An axle through the thigh or shin half of a prosthetic knee carries a link at each end, and needle rollers run directly on it; 4,000 a year are needed. Measured from the middle, the rollers' two 10 mm long cups, for a 10 mm shaft, are centred 11.7 mm out, with lip seals outside them, and each link loads the axle about 22.5 mm out with up to 5,400 N. One link has a 2 mm deep recess, 16.2 mm across with a flat 6.4 mm from the axis and a 1.6 mm radius in the corner at each end of the flat, whose floor is 25 mm out and which must stop the axle from turning; at the other end an M6 × 0.5 screw enters up to 7.4 mm, and its collar must meet the axle 25.2 mm out.

Rollers need a hard race and the bending needs a tough core, so I turn the axle in 16MnCr5, case-harden the whole shank and grind it to 9.99 mm. At a cup's centre it bends with 5,400 N × 10.8 mm = 58 N m, or about 600 MPa at the surface.

The shank is 50.2 mm long from the head's seat to the end where the collar lands. The screw's hole is 9.5 mm deep and ends 15.7 mm from the middle, so the axle is solid between the cups' centres, where it bends most.

A 16 mm head with a flat 6.35 mm from the axis keys the axle in the recess, with 0.05 mm to spare at the flat. Left sharp, the edges at the two ends of its flat would overlap the recess's 1.6 mm corner radii by 0.02 mm, and the head wouldn't drop in. Both edges have a 0.5 mm chamfer, which leaves 0.05 mm there too. A groove of 0.5 mm radius under the head lets the grinding wheel run out. The other end tapers over 0.9 mm, to lead the axle through the seals without cutting their lips.

The model, in CadQuery:

```python
"""Front axle."""

import math
import cadquery as cq

SIDE = 21  # half the width of the knee's thigh and shin halves
AXLE_D, AXLE_PLAY = 10, 0.01  # h6 for the needles
FRONT_RECESS_DEPTH = 1.3
FRICTION_THICK = 1.5
SHIM_THICK = 0.8
LEAD_IN = 0.3
LINK_THICK = 5
HEAD_RECESS_DEPTH = 2
KEY_FLAT = 6.4
STAR_RECESS_DEPTH = 2.8
AXLE_HEAD_D, AXLE_HEAD_HEIGHT, AXLE_HEAD_TOP_D, CENTRE_HOLE_D = 16, 3.5, 12.2, 2.6
AXLE_HEAD_FLAT = KEY_FLAT - 0.05
AXLE_FLAT_CHAMFER = 0.5  # clears the radii in the recess's corners
AXLE_RELIEF_R, AXLE_NOSE = 0.5, 0.9  # the nose leads the axle through the seals
WAVE_LEAST = 1.57
STAR_THREAD = 6
STAR_HOLE_DEPTH = 9.5
STAR_COLLAR = (9, 0.6)


def tan(angle):
    return math.tan(math.radians(angle))


FRONT_FLOOR = SIDE - FRONT_RECESS_DEPTH
LINK_INNER = FRONT_FLOOR + FRICTION_THICK + SHIM_THICK
FRONT_AXLE_LENGTH = 2 * (LINK_INNER + LINK_THICK) - HEAD_RECESS_DEPTH - STAR_RECESS_DEPTH + WAVE_LEAST - STAR_COLLAR[1]


def make_front_axle():
    """The head bears on z = 0 and has its flat toward +x."""
    r, head, end = (AXLE_D - AXLE_PLAY) / 2, AXLE_HEAD_D / 2, -FRONT_AXLE_LENGTH
    axle = (
        cq.Workplane("XZ")
        .moveTo(0, end)
        .lineTo(r - LEAD_IN, end)
        .lineTo(r, end + AXLE_NOSE)
        .lineTo(r, -2 * AXLE_RELIEF_R)
        .threePointArc((r - AXLE_RELIEF_R, -AXLE_RELIEF_R), (r, 0))  # run-out for the grinding wheel
        .lineTo(head, 0)
        .lineTo(head, HEAD_RECESS_DEPTH)
        .lineTo(AXLE_HEAD_TOP_D / 2, AXLE_HEAD_HEIGHT)
        .lineTo(CENTRE_HOLE_D / 2, AXLE_HEAD_HEIGHT)
        .lineTo(0, AXLE_HEAD_HEIGHT - CENTRE_HOLE_D / 2 / tan(30))
        .close()
        .revolve(360, (0, 0, 0), (0, 1, 0))
    )
    beyond_flat = cq.Workplane("YZ").workplane(offset=AXLE_HEAD_FLAT).rect(2 * AXLE_HEAD_D, 2 * AXLE_HEAD_D).extrude(head)
    return (
        axle.cut(beyond_flat)
        .edges("|Z").edges(">X").chamfer(AXLE_FLAT_CHAMFER)  # both ends of the flat
        .cut(cq.Workplane("XY", origin=(0, 0, end)).circle(STAR_THREAD / 2).extrude(STAR_HOLE_DEPTH))
    )


result = make_front_axle()
```
